- Holds eight wires in order and carries them onto fork terminals when two metal covers are squeezed shut.
- Position when home: x, y from the cable axis, z from the jack's face.
- Wires: 22 to 26 AWG (copper 0.64 to 0.40), 1.0 to 1.5 over insulation, laid by hand, cut flush at the ends; 25 N each.
- Forks: x ±5.4, y ±2.1 and ±4.8, tops z 22.8. Copper must end well below z 22.2.
- Housing: four posts, x 3.55 to 7.55, y 5.98 to 7.18 (mirrored), tops z 25.2, thinned by 0.6° of draft from the deck at z 19.2 up. Slotted walls from x 6.2 to 7.45, up to z 22.8; the one at +x is open for |y| < 2.1. At -x a key 2.4 wide rises to z 25, to stop a reversed cap.
- Covers: inner faces x ±9.0, y ±7.35; they press at z 26.92.
- Cable: up to 8 mm, along the axis.
- V-0; 500,000 a year.

Eight wires at 25 N put 200 N on this piece, and it must insulate, so it is a PC V0 moulding with a back 1.7 thick that stops on the four posts.

Each wire is pushed through a 1.0 neck into a Ø1.5 keyhole in the end wall, and lies in a notch of an inner rib. It is thus held on both sides of its fork. Keyholes centred at z 21 take the copper at least 0.6 past z 22.2.

Legs and ribs fit between the posts with 0.11 of play on each side (0.05, and 0.06 from the draft of both pieces), which keeps the cap straight. A web on the +x side passes the open wall. If the cap is reversed, the web meets the key and stops it 5.4 above home, clear of the forks.

The back's ends are rounded to 1.5 so that the covers can ride over them. The cable hole is 8.9, narrowing to 8.8, with a rounded edge. Slides form the keyholes.

The model, in FreeCAD:

```python
"""Wire cap."""

import math

import FreeCAD as App
import Part
from FreeCAD import Vector

SIDES = (1, -1)
MOULD_DRAFT = 0.6
PLAY, FIT, CORNER_R = 0.1, 0.05, 0.4
WIRE_Y, WIRE_Z = (-4.8, -2.1, 2.1, 4.8), 21
HOUSING_X = 7.55
GUIDE_X, GUIDE_Y, GUIDE_TOP, GUIDE_R = 3.55, 5.98, 25.2, 0.6
FENCE_X = 6.2
CAP_X, CAP_Y, CAP_Z, CAP_R, CAP_EDGE_R = 8.8, 7.12, (18.5, 26.9), 1.5, 0.5
OPENING_X, LEG_Z, CABLE_HOLE, HOLE_EDGE_R = 2.35, 20.5, 8.9, 0.35
KEYHOLE_D, KEYHOLE_NECK, NOTCH_W = 1.5, 1, 1.5
RIB_X, BUTTRESS_Y, WEB_Z = 5.05, 0.8, 19.6  # ribs inside the cap


def pad(xs, ys, z0, z1):
    """A rectangle at z0, extruded to z1 with mould draft."""
    x, y, h = abs(xs[1] - xs[0]) / 2, abs(ys[1] - ys[0]) / 2, abs(z1 - z0)
    inset = h * math.tan(math.radians(MOULD_DRAFT))
    wedge = Part.makeWedge(-x, 0, -y, inset - y, inset - x, x, h, y, y - inset, x - inset)
    # the wedge narrows along its Y, which is turned up or down here
    wedge = wedge.rotated(Vector(0, 0, 0), Vector(1, 0, 0), math.copysign(90, z1 - z0))
    return wedge.translated(Vector(sum(xs) / 2, sum(ys) / 2, z0))


def both(size):
    return -size, size


def round_top(shape, radius):
    """Fillet the top edges that run along Y."""
    top = shape.BoundBox.ZMax
    edges = [
        e for e in shape.Edges
        if abs(e.CenterOfMass.y) < 0.001 and e.CenterOfMass.z > top - 0.1
    ]
    return shape.makeFillet(radius, edges)


def keyhole(xs, y, diameter, neck):
    """A round hole for a wire, with a neck open to the bottom of the cap."""
    x, r, n = xs[0], diameter / 2, neck / 2
    z = WIRE_Z - math.sqrt(r**2 - n**2)
    start, end = Vector(x, y - n, z), Vector(x, y + n, z)
    arc = Part.Arc(start, Vector(x, y, WIRE_Z + r), end).toShape()
    sides = Part.makePolygon([
        end,
        Vector(x, y + n, CAP_Z[0]),
        Vector(x, y - n, CAP_Z[0]),
        start,
    ])
    return Part.Face(Part.Wire([arc] + sides.Edges)).extrude(Vector(xs[1] - x, 0, 0))


hole_depth = CAP_Z[1] - LEG_Z
cable_hole = Part.makeCone(
    CABLE_HOLE / 2 - hole_depth * math.tan(math.radians(MOULD_DRAFT)),
    CABLE_HOLE / 2,
    hole_depth,
    Vector(0, 0, LEG_Z),
)

profile = Part.makePolygon([
    Vector(HOUSING_X + PLAY + FIT, -CAP_Y, CAP_Z[0]),
    Vector(HOUSING_X + FIT, -CAP_Y, GUIDE_TOP),
    Vector(-HOUSING_X - FIT, -CAP_Y, GUIDE_TOP),
    Vector(-HOUSING_X - PLAY - FIT, -CAP_Y, CAP_Z[0]),
    Vector(HOUSING_X + PLAY + FIT, -CAP_Y, CAP_Z[0]),
])
inside = round_top(Part.Face(profile).extrude(Vector(0, 2 * CAP_Y, 0)), GUIDE_R)

cap = round_top(pad(both(CAP_X), both(CAP_Y), *CAP_Z), CAP_R)
outer_edges = [
    e for e in cap.Edges
    if abs(e.CenterOfMass.y) > 1 and e.CenterOfMass.z > CAP_Z[0] + 1
]
cap = cap.makeFillet(CAP_EDGE_R, outer_edges).cut(inside)

ribs = []
for s in SIDES:
    ribs += [
        pad((s * OPENING_X, s * (GUIDE_X - FIT)), both(CAP_Y - PLAY), GUIDE_TOP, LEG_Z),
        pad((s * OPENING_X, s * RIB_X), both(GUIDE_Y - FIT), GUIDE_TOP, LEG_Z),
        pad((s * (RIB_X - CORNER_R), s * (FENCE_X - PLAY - FIT)), both(BUTTRESS_Y), GUIDE_TOP, LEG_Z),
    ]
ribs.append(
    pad((RIB_X - CORNER_R, CAP_X - CORNER_R), both(BUTTRESS_Y), GUIDE_TOP, WEB_Z)
)  # meets the key if the cap is reversed
cap = cap.multiFuse(ribs).removeSplitter()

cap = cap.cut(cable_hole).removeSplitter()
hole_edges = [
    e for e in cap.Edges
    if isinstance(e.Curve, Part.Circle) and abs(e.CenterOfMass.z - CAP_Z[1]) < 0.001
]
cap = cap.makeFillet(HOLE_EDGE_R, hole_edges)

# notches in the ribs and keyholes in the end walls hold each wire on both sides of its fork
wire_cuts = []
for y in WIRE_Y:
    wire_cuts.append(keyhole(both(FENCE_X), y, NOTCH_W, NOTCH_W))
    for s in SIDES:
        wire_cuts.append(keyhole((s * HOUSING_X, s * (HOUSING_X + 2)), y, KEYHOLE_D, KEYHOLE_NECK))
cap = cap.cut(wire_cuts).removeSplitter()

result = cap
Part.show(result)
```
